A bundle of robot cables, 30 mm across, enters a welding robot's base through a 5 mm steel plate, and twists 170° either way beyond a bought clip. This part holds that clip off the plate's inner face. Take a point on that face as datum, with x and y in the face and z inward: two connector openings leave a strip 21 mm wide, centred on y = 0, and the part may use x = -1 to 60. The bundle's centre must pass x = 21.8, y = 26 at z = 115, running along z. The clip needs a flat seat that faces +x, 16.8 mm from the bundle's centre; its M5 hole lies 26 mm to the side of that centre, and its band is 15 mm wide. The bundle puts about 10 N on the clip in dry, dusty air; we need 400 a year.

The clip has to stand 115 mm behind a narrow strip, so I make an L from 5 mm S235, laser-cut and bent once. It is 18 mm wide, which leaves 1.5 mm to the connector opening on either side.

The thickness comes from the thread. The clip's M5 screw goes straight into the leg, where 5 mm gives six turns and saves a loose nut. Strength is no issue: 10 N × 115 mm is 1.15 N m, and even across the thin way an 18 × 5 section sees 15 MPa.

The leg is 125 mm high, with the tapped hole on its centreline at 115, so the clip's band has metal behind it over its full width. The inner bend radius is 5 mm, equal to the thickness. The foot is 53 mm long and takes two M5 screws at x = 22 and 44, both clear of the bend; two screws also stop the twisting bundle from turning the bracket. Zinc plating protects it.

CAD program (CadQuery, mm):

```python
"""Trunk bracket."""

import cadquery as cq

CLEARANCE = {3: 3.4, 4: 4.5, 5: 5.5, 6: 6.6, 8: 9, 10: 11}

BRACKET_T = 5
BRACKET_R = 5
BRACKET_W = 18
BRACKET_FOOT = 53
BRACKET_LEG = 125
BRACKET_BOLT_D = 5
BRACKET_BOLTS = [(u, 0) for u in (22, 44)]
BRACKET_CLAMP_BOLT = (0, BRACKET_LEG - 10)

bracket = (
    cq.Workplane("XZ")
    .polyline([
        (0, 0),
        (BRACKET_FOOT, 0),
        (BRACKET_FOOT, BRACKET_T),
        (BRACKET_T, BRACKET_T),
        (BRACKET_T, BRACKET_LEG),
        (0, BRACKET_LEG),
    ])
    .close()
    .extrude(BRACKET_W / 2, both=True)
)
bracket = bracket.edges(cq.selectors.NearestToPointSelector((0, 0, 0))).fillet(BRACKET_R + BRACKET_T)
bracket = bracket.edges(cq.selectors.NearestToPointSelector((BRACKET_T, 0, BRACKET_T))).fillet(BRACKET_R)

passed = (
    cq.Workplane("XY")
    .pushPoints(BRACKET_BOLTS)
    .circle(CLEARANCE[BRACKET_BOLT_D] / 2)
    .extrude(BRACKET_T)
)
tapped = (
    cq.Workplane("YZ")
    .pushPoints([BRACKET_CLAMP_BOLT])
    .circle(BRACKET_BOLT_D / 2)
    .extrude(BRACKET_T)
)

result = bracket.cut(passed).cut(tapped)
```
